This is the lower half of a lift module's housing, 140 x 60, split at the motor's axis. Sizes run from that axis and the front face.

- Motor: a 37 mm tube on the axis.
- Guide: two carriages, 34 wide and 40 long, centred 28.5 and 92.5 back. They hang from faces 24 below the axis, each on two M4 threads 26 apart across. Grease nipples point to one side, 31 below, 44.25 and 76.75 back.
- Rail: 15 wide, 35.5 to 48 below, sliding through lengthways.
- End stops: in front, rubber 16 x 10, centred 29.5 below, pushes back with 7.7 kN; 119 back, a rubber channel 24 wide, top 31 below, pushes forward with 5 kN.
- Upper half: six M5 on 55 x 45 pitches and two 4 mm dowels, 24 from the axis: 45 back on the nipples' side and 95 back on the other. Its motor clamps need M5 threads 30 and 110 back, 22 from the axis, opposite the nipples.
- Both sides: M5 with 7 mm centring seats, 52.5 and 87.5 back, 17.5 below.

We need 150 a year.

One piece has to tie motor, guide and both stops together, so it is milled from 6061-T6 bar and anodised. At 150 a year a casting tool wouldn't pay, and all these faces would be machined anyway.

The carriages hang in a bay 105 long, which leaves 0.5 mm at each end of the pair. Their seat is 2 mm deep and 0.4 wider than they are, so they are pushed against one edge as the datum. Their screws go in from the half bore, with seats deep enough to sink the heads below the motor.

The bay's end walls are 8 mm thick and take the stops in pockets 2 mm deep, so 6 mm stays behind each. The front wall ends 0.5 mm above the rail. Behind the rear wall a room 30 wide keeps the rubber channel from buckling.

Skirts 5 mm thick close the bay's sides, and two 8 mm holes let a grease gun through. The motor's bore is finished together with the upper half.

The model, in CadQuery:

```python
"""Block base.

The origin is on the motor's axis, halfway along the block; x runs forward, so the front face is at x = 70, and the nipples point to +y.
BAY_X, CAR_X, NIPPLE_X and PAD_WALL_X count from the front face. AXIS_Z, CAR_Z, RAIL_Z, RAIL_TOP, SHOE_MID, STOP_H and PAD_ROOM_TOP are heights above a floor 51 below the axis.
"""

import math
import cadquery as cq

PITCH = {2: 0.4, 3: 0.5, 4: 0.7, 5: 0.8, 6: 1.0, 8: 1.25}
CLEARANCE = {4: 4.5, 5: 5.5, 6: 6.6}
DRILL_POINT = 140
EDGE = 0.5
LEAD_IN = 0.7
GRID = 35  # side faces: four M5 on 35 x 35, the upper two in the upper half, each under a 7 H7 seat for a centring sleeve
GRID_THREAD = 10
SLEEVE_D = 7
SLEEVE_SEAT = 1.6
DOWEL_D = 4
DOWEL_HOLE = 7
DOWEL_TIGHT = 0.02
CORNER_D, CORNER_IN, SLOT_PLAY = 4, 0.5, 0.1  # corner reliefs and side play of the pockets that take square pieces
AXIS_Z = 51
BLOCK_L, BLOCK_W, HALF_H = 140, 60, 24
BORE_D = 37
TIE_PITCH_X = 55
TIE_PITCH_Y = 45
WEDGE_PITCH = 80
WEDGE_Y = -22
TIE_THREAD, DOWELS = 13, [(-25, -24), (25, 24)]
BASE_H, BAY_L, BAY_W, BAY_R, WALL_T, RAIL_GAP = 50, 105, 50, 7, 8, 0.5  # the carriages' bay, between the two walls that carry the buffers
SLOT_DEPTH, SLOT_RELIEF, CAR_SEAT_D, CAR_GRIP = 2, 0.4, 7.5, 3.5  # the carriages' seat, with its datum edge opposite the nipples
GREASE_HOLE_D = 8
RAIL_W = 15
RAIL_H = 12.5
CAR_PITCH, CAR_HOLES = 64, 26
GUIDE_H = 24
CAR_W = 34
CAR_BODY_L = 23
CAR_CAP_L = 8.5
NIPPLE_DROP = 7
SHOE_H = 12
STOP_W = 24
STOP_H = 20
BUFFER_SEAT = 2
PAD_L = 25
PAD_ROOM_W = 30
PAD_ROOM_TOP = 24
BUFFER_W = 16
BUFFER_H = 10
DOWEL_PILOT = DOWEL_D - 0.2
CAR_Z = AXIS_Z - HALF_H
RAIL_Z = CAR_Z - GUIDE_H
RAIL_TOP = RAIL_Z + RAIL_H
SHOE_MID = RAIL_TOP + SHOE_H / 2
BAY_X = -WALL_T - BAY_L / 2
CAR_X = [BAY_X + side * CAR_PITCH / 2 for side in (1, -1)]
NIPPLE_X = [BAY_X + side * (CAR_PITCH - CAR_BODY_L - CAR_CAP_L) / 2 for side in (1, -1)]
PAD_WALL_X = BAY_X - BAY_L / 2 - WALL_T
TIES = [(i * TIE_PITCH_X, side * TIE_PITCH_Y / 2) for i in (-1, 0, 1) for side in (-1, 1)]
WEDGES = [(side * WEDGE_PITCH / 2, WEDGE_Y) for side in (-1, 1)]
CAR_SCREWS = [(x + BLOCK_L / 2, side * CAR_HOLES / 2) for x in CAR_X for side in (-1, 1)]
GRID_PAIR = [-GRID / 2, GRID / 2]


def point_depth(d):
    return d / 2 / math.tan(math.radians(DRILL_POINT / 2))


def drilled(plane, points, *steps):
    """Blind holes of (diameter, depth) steps that end in the drill's point."""
    outline, start = [(0, 0)], 0
    for d, depth in steps:
        outline += [(d / 2, -start), (d / 2, -depth)]
        start = depth
    outline.append((0, -depth - point_depth(d)))
    hole = cq.Workplane("XZ").polyline(outline).close().revolve(360, (0, 0, 0), (0, 1, 0)).val()
    return cq.Workplane(plane).pushPoints(points).eachpoint(lambda loc: hole.moved(loc), True)


def core_depth(size, depth):
    return depth + 2 * PITCH[size]


def tapped(size, depth):
    """The steps of a blind thread with the rest of its core hole."""
    return [(size, depth), (size - PITCH[size], core_depth(size, depth))]


def side_face(y):
    """The face at y that looks away from y = 0; its own x and y lie along the piece's x and z."""
    return cq.Plane(origin=(0, y, 0), xDir=(1 if y < 0 else -1, 0, 0), normal=(0, y, 0))


def stator_bore():
    end, mouth = BLOCK_L / 2, BORE_D + 2 * LEAD_IN
    corners = [(-end, 0), (-end, mouth), (-end + LEAD_IN, BORE_D), (end - LEAD_IN, BORE_D), (end, mouth), (end, 0)]
    return (
        cq.Workplane("XY")
        .polyline([(x, d / 2) for x, d in corners])
        .close()
        .revolve(360, (0, 0, 0), (1, 0, 0))
    )


def pocket_corners(width, top):
    return [(side * ((width + SLOT_PLAY) / 2 - CORNER_IN), top - CORNER_IN) for side in (-1, 1)]


def open_pocket(x, width, top, depth):
    """A pocket from x that is open below; a square piece lies against its roof, clear of its corners."""
    return (
        cq.Workplane("YZ", origin=(x, 0, 0))
        .moveTo(0, top - AXIS_Z / 2)
        .rect(width + SLOT_PLAY, AXIS_Z)
        .extrude(depth)
        .pushPoints(pocket_corners(width, top))
        .circle(CORNER_D / 2)
        .extrude(depth)
    )


bay, pad_wall, rail_roof = BAY_X + BLOCK_L / 2, PAD_WALL_X + BLOCK_L / 2, RAIL_TOP + RAIL_GAP - AXIS_Z

base = (
    cq.Workplane("XY")
    .rect(BLOCK_L, BLOCK_W)
    .extrude(-BASE_H)
    .edges("|Z")
    .chamfer(EDGE)
    .faces("|Z")
    .edges()
    .chamfer(EDGE)
    .cut(stator_bore())
)

# the bay
base = base.cut(
    cq.Workplane("XY", origin=(bay, 0, -HALF_H - SLOT_DEPTH))
    .rect(BAY_L, BAY_W)
    .extrude(-BASE_H)
    .edges("|Z")
    .fillet(BAY_R)
)

# the carriages' seat, run out at both ends
base = base.cut(
    cq.Workplane("XY", origin=(bay, 0, -HALF_H))
    .moveTo(0, SLOT_RELIEF / 2)
    .rect(BAY_L, CAR_W + SLOT_RELIEF)
    .extrude(-SLOT_DEPTH)
    .rarray(BAY_L - 2 * BAY_R, 1, 2, 1)
    .slot2D(BAY_W, 2 * BAY_R, 90)
    .extrude(-SLOT_DEPTH)
)

# the rail's way; the front wall only bridges it
base = base.cut(
    cq.Workplane("XY", origin=(0, 0, rail_roof))
    .rect(BLOCK_L, RAIL_W + 2 * RAIL_GAP)
    .extrude(-BASE_H)
    .moveTo(BLOCK_L / 4, 0)
    .rect(BLOCK_L / 2, BAY_W)
    .extrude(-BASE_H)
)

# the stop pad's room
base = base.cut(
    cq.Workplane("YZ", origin=(pad_wall, 0, PAD_ROOM_TOP - AXIS_Z - BASE_H / 2))
    .rect(PAD_ROOM_W, BASE_H)
    .extrude(-PAD_L)
    .edges("|X")
    .fillet(BAY_R)
)
base = base.cut(open_pocket(pad_wall, STOP_W, STOP_H - AXIS_Z, BUFFER_SEAT))
base = base.cut(open_pocket(BLOCK_L / 2, BUFFER_W, SHOE_MID + BUFFER_H / 2 - AXIS_Z, -BUFFER_SEAT))

# a grease gun reaches the carriages' nipples through these
base = base.cut(
    cq.Workplane(side_face(BLOCK_W / 2))
    .pushPoints([(-x - BLOCK_L / 2, -HALF_H - NIPPLE_DROP) for x in NIPPLE_X])
    .circle(GREASE_HOLE_D / 2)
    .extrude(-(BLOCK_W - BAY_W) / 2)
)

top = cq.Plane.XY()
base = base.cut(drilled(top, TIES + WEDGES, *tapped(5, TIE_THREAD)))
base = (
    base.copyWorkplane(cq.Workplane(top))
    .pushPoints(CAR_SCREWS)
    .cboreHole(CLEARANCE[4], CAR_SEAT_D, HALF_H - CAR_GRIP, HALF_H)
)
base = base.cut(drilled(top, DOWELS, (DOWEL_D - DOWEL_TIGHT, DOWEL_HOLE), (DOWEL_PILOT, DOWEL_HOLE + 1)))

# lower row of the side grids: M5 mounting threads under the seats of centring sleeves
for y in (-BLOCK_W / 2, BLOCK_W / 2):
    base = base.cut(
        drilled(side_face(y), [(x, -GRID / 2) for x in GRID_PAIR], (SLEEVE_D, SLEEVE_SEAT), *tapped(5, GRID_THREAD))
    )

result = base
```
